A 60 mm square servo motor drives a toothed belt in a robot's elbow, and your part carries it. Datum is the motor's axis in mid-position; u points to the driven pulley, 109 mm away, and v lies across.

The motor has a 50 mm spigot, 3 mm high, and four 5.5 mm flange holes on a 70 mm circle, at 45° to u and v. Its pulley is 48 mm over the flanges and is already on the shaft when the motor goes in.

The aluminium casting's flat seat has outer corners of R24 about u −15, v ±26, and ends at a step at u = +34; a 56 mm opening lies on the axis. The room over it is clear from u −41 to +34 and v −58 to +58. M5 threads stand at u ±18, v ±38. Motor and screw heads are on the same side. The belt pulls up to 200 N along u, and the motor must shift 2 mm each way to tension it. The belt runs in a closed room behind the seat; motor and plate stand outside, in welding dust and splashes (IP54). 300 a year.

This is a flat carrier that has to slide, so I cut it from 6 mm S235 by laser and only drill and tap the motor's four M5 holes. Six millimetres give those threads more than seven turns.

The middle hole is 50.3 mm: it takes the spigot, and the 48 mm pulley passes through it. The four fixing holes are slots 5.5 mm wide with 4 mm between end centres, which is the 2 mm each way. They lie 38 mm from the axis, so an 8.5 mm screw head clears the motor's side by 3.75 mm.

That makes the plate 92 mm high. Along u it runs from −38 to +32, and just reaches the step at full travel. It overhangs the seat's round corners by up to 6 mm, but every screw head has metal under it. Even at 2 kN of clamping a screw, friction holds 4 × 2 × 0.15 = 1.2 kN against the belt's 200 N. The plate is zinc plated, as it stands in the open. It covers the 56 mm opening at both ends of its travel, but lies metal to metal on the seat, so the splash test has to prove this joint.

CAD program (build123d, mm):

```python
"""J4 motor plate, placed as in the elbow: the motor's axis runs along x at y = -109, z = 195; u is +y and v is +z.
The plate lies on the casting's seat at x = -98, and the motor on its other face, at x = -104."""

import math
from typing import NamedTuple
from build123d import *

ELBOW_UP = 195
PITCH = {3: 0.5, 4: 0.7, 5: 0.8, 6: 1, 8: 1.25, 10: 1.5}
TAP_DRILL = {3: 2.5, 4: 3.3, 5: 4.2, 6: 5, 8: 6.8, 10: 8.5}
CLEARANCE = {3: 3.4, 4: 4.5, 5: 5.5, 6: 6.6, 8: 9, 10: 11}
DRILL_POINT = 0.3  # of the diameter
X, Y, Z = Vector(1, 0, 0), Vector(0, 1, 0), Vector(0, 0, 1)
ALONG = {"x": X, "y": Y, "z": Z}


def point(axis, at, u, v):
    return Vector({"x": (at, u, v), "y": (u, at, v), "z": (u, v, at)}[axis])


def across(axis, at):
    """The sketch plane square to an axis; it has the two other coordinates, in the order x, y, z."""
    return Plane(point(axis, at, 0, 0), x_dir=Y if axis == "x" else X, z_dir=-Y if axis == "y" else ALONG[axis])


def frame(origin, z, x):
    return Plane(origin, x_dir=x, z_dir=z).location


def polar(radius, angle, centre=(0, 0)):
    return centre[0] + radius * math.cos(math.radians(angle)), centre[1] + radius * math.sin(math.radians(angle))


def bolt_circle(pcd, count, start=0, centre=(0, 0)):
    return [polar(pcd / 2, start + 360 * k / count, centre) for k in range(count)]


def grid(wide, high, centre=(0, 0)):
    return [(centre[0] + a * wide / 2, centre[1] + b * high / 2) for a, b in ((-1, -1), (1, -1), (1, 1), (-1, 1))]


def corners(*points):
    """A shape from its corners (u, v, radius), anticlockwise. A shape is a list of circles with a belt drawn round them; a hollow corner has a negative radius."""
    shape = []
    for before, (u, v, *radius), after in zip((points[-1], *points), points, (*points[1:], points[0])):
        a, b = ((Vector(p[0], p[1]) - Vector(u, v)).normalized() for p in (before, after))
        r = radius[0] if radius else 0
        centre = Vector(u, v) + (a + b) * (r / abs(a.cross(b).Z) if r else 0)
        shape.append((centre.X, centre.Y, r if a.cross(b).Z < 0 else -r))
    return shape


def rect(u0, v0, u1, v1, r=0):
    return corners((u0, v0, r), (u1, v0, r), (u1, v1, r), (u0, v1, r))


def disc(d, centre=(0, 0)):
    return [(*centre, d / 2)]


def tangents(shape):
    """The straight runs of a shape: start, end and heading of each."""
    runs = []
    for (u0, v0, r0), (u1, v1, r1) in zip(shape, (*shape[1:], shape[0])):
        heading = math.degrees(math.atan2(v1 - v0, u1 - u0) - math.asin((r1 - r0) / math.hypot(u1 - u0, v1 - v0)))
        runs.append((polar(r0, heading - 90, (u0, v0)), polar(r1, heading - 90, (u1, v1)), heading))
    return runs


def sketch(shape):
    if len(shape) == 1:
        return Face(Wire.make_circle(shape[0][2], Plane((*shape[0][:2], 0))))
    edges, runs = [], tangents(shape)
    for (u, v, r), (_, arrive, before), (leave, end, after) in zip(shape, (runs[-1], *runs), runs):
        if abs(r) > 1e-6:
            turn = (after - before) % 360 - 360 * (r < 0)
            edges.append(Edge.make_three_point_arc(arrive, polar(r, before + turn / 2 - 90, (u, v)), leave))
        edges.append(Edge.make_line(leave, end))
    return Face(Wire(edges))


def chamfered(profile):
    """A turned profile of (diameter, z, chamfer) as plain (radius, z) points."""
    points, out = [Vector(d / 2, z) for d, z, *_ in profile], []
    for k, (_, _, *size) in enumerate(profile):
        ways = [(points[n % len(points)] - points[k]).normalized() * size[0] for n in (k - 1, k + 1)] if size else [Vector()]
        out += [((points[k] + way).X, (points[k] + way).Y) for way in ways]
    return out


def pad(shape, axis, start, end, mode=Mode.ADD):
    extrude(across(axis, start) * sketch(shape), end - start, dir=ALONG[axis], mode=mode)


def spun(shape, at=(0, 0, 0), along=Z, mode=Mode.ADD):
    """A shape of (radius, height) revolved about an axis."""
    axis = Plane(at, z_dir=along)
    revolve(Plane(at, x_dir=axis.x_dir, z_dir=-axis.y_dir) * sketch(shape), Axis(at, along), mode=mode)


def turned(profile, at=(0, 0, 0), along=Z, mode=Mode.ADD):
    spun([(r, z, 0) for r, z in chamfered(profile)], at, along, mode)


class Holes(NamedTuple):
    """Like holes. Their spots lie on the face that a head bears on; sink is a counterbore (across, high) over that face."""

    spots: list
    into: Vector
    d: float
    depth: float
    kind: str = "through"  # or blind, blind reamed, tap, tap through, ream, ream through
    sink: tuple = ()
    onward: float = 0  # a port is drilled on so far past its thread

    def then(self, gap, d, depth, kind="tap"):
        """The holes that these lead into."""
        return Holes([p + self.into * gap for p in self.spots], self.into, d, depth, kind)

    def placed(self, location):
        return self._replace(spots=[(location * Pos(p)).position for p in self.spots], into=(location * Pos(self.into)).position - location.position)

    def drilled(self):
        """The drill's diameter, and how deep it goes at that diameter."""
        if self.kind.startswith("tap"):
            return TAP_DRILL[self.d], self.depth + (self.onward or 3 * PITCH[self.d] * (self.kind == "tap"))
        return (round(self.d - (0.2 if self.d < 13 else 0.5), 1), self.depth + (self.kind == "ream")) if self.kind.startswith("ream") else (self.d, self.depth)

    def threads(self):
        return [{"male": False, "d": self.d, "pitch": PITCH[self.d], "from": list(p), "to": list(p + self.into * self.depth)} for p in self.spots]

    def solids(self):
        drill, deep = self.drilled()
        top = [(0, -self.sink[1]), (self.sink[0], -self.sink[1]), (self.sink[0], 0), (self.d, 0)] if self.sink else [(0, -0.5), (self.d, -0.5)]
        step = [(self.d, self.depth), (drill, self.depth)] if self.kind in ("tap", "ream") else []
        end = [(self.d, self.depth + 0.5), (0, self.depth + 0.5)] if "through" in self.kind else [(drill, deep), (0, deep + DRILL_POINT * drill)]
        with BuildPart() as hole:
            turned(top + step + end)
        return [Plane(p, z_dir=self.into) * hole.part for p in self.spots]


def holes(axis, at, way, spots, d, depth, kind="through", sink=()):
    return Holes([point(axis, at, *p) for p in spots], ALONG[axis] * way, d, depth, kind, sink)


def cut(*features):
    for feature in features:
        add(feature.solids(), mode=Mode.SUBTRACT)


class Motor(NamedTuple):
    """A servo motor: its face is z = 0, the shaft points up and the sockets stand on +x."""

    name: str
    side: float
    body: float
    cap: float
    cap_d: float
    flange: float
    pilot: float
    spigot: float
    pcd: float
    bolt: int
    shaft: float
    reach: float
    socket: float
    grams: int
    terminal: float = 0  # the height of the boxes under its sockets

    def bolts(self):
        return holes("z", -self.flange, 1, bolt_circle(self.pcd, 4, 45), CLEARANCE[self.bolt], self.flange)


SERVO = "AC servo motor {}, 24 V brake, 23-bit multi-turn encoder".format
FOREARM_MOTOR = Motor(SERVO("60 frame 220 V 400 W 1.27 Nm"), 60, 100, 38, 58, 6.5, 50, 3, 70, 5, 14, 30, 88, 1700)


def motor_taps(motor, at, depth, kind="tap through"):
    return motor.bolts().then(motor.flange, motor.bolt, depth, kind).placed(at)


J4_MOTOR_AT, MOTOR_PLATE = (-109, ELBOW_UP), 6
BELT_FRONT = -98
J4_MOTOR = frame((BELT_FRONT - MOTOR_PLATE, *J4_MOTOR_AT), X, Z)
J4_PLATE_BOLTS = holes("x", BELT_FRONT - MOTOR_PLATE, 1, grid(36, 76, J4_MOTOR_AT), CLEARANCE[5], MOTOR_PLATE)
J4_PLATE = rect(-38, -46, 32, 46, 6)
SLOT_TRAVEL = 4


def plate_taps(motor, at):
    return motor_taps(motor, at, MOTOR_PLATE)


def motor_plate(shape, axis, level, motor, at, slots):
    """A steel plate that carries a motor; its slots let the belt be tensioned."""
    centre = [v for name, v in zip("xyz", at.position) if name != axis]
    with BuildPart() as plate:
        pad(shape, axis, level, level + MOTOR_PLATE)
        pad(disc(motor.pilot + 0.3, centre), axis, level, level + MOTOR_PLATE, Mode.SUBTRACT)
        for u, v in slots:
            pad([(u + way * SLOT_TRAVEL / 2, v, CLEARANCE[5] / 2) for way in (-1, 1)], axis, level, level + MOTOR_PLATE, Mode.SUBTRACT)
        cut(plate_taps(motor, at))
    return plate.part


shape = [(u + J4_MOTOR_AT[0], v + J4_MOTOR_AT[1], r) for u, v, r in J4_PLATE]

result = motor_plate(shape, "x", BELT_FRONT - MOTOR_PLATE, FOREARM_MOTOR, J4_MOTOR, [(p.Y, p.Z) for p in J4_PLATE_BOLTS.spots])
```
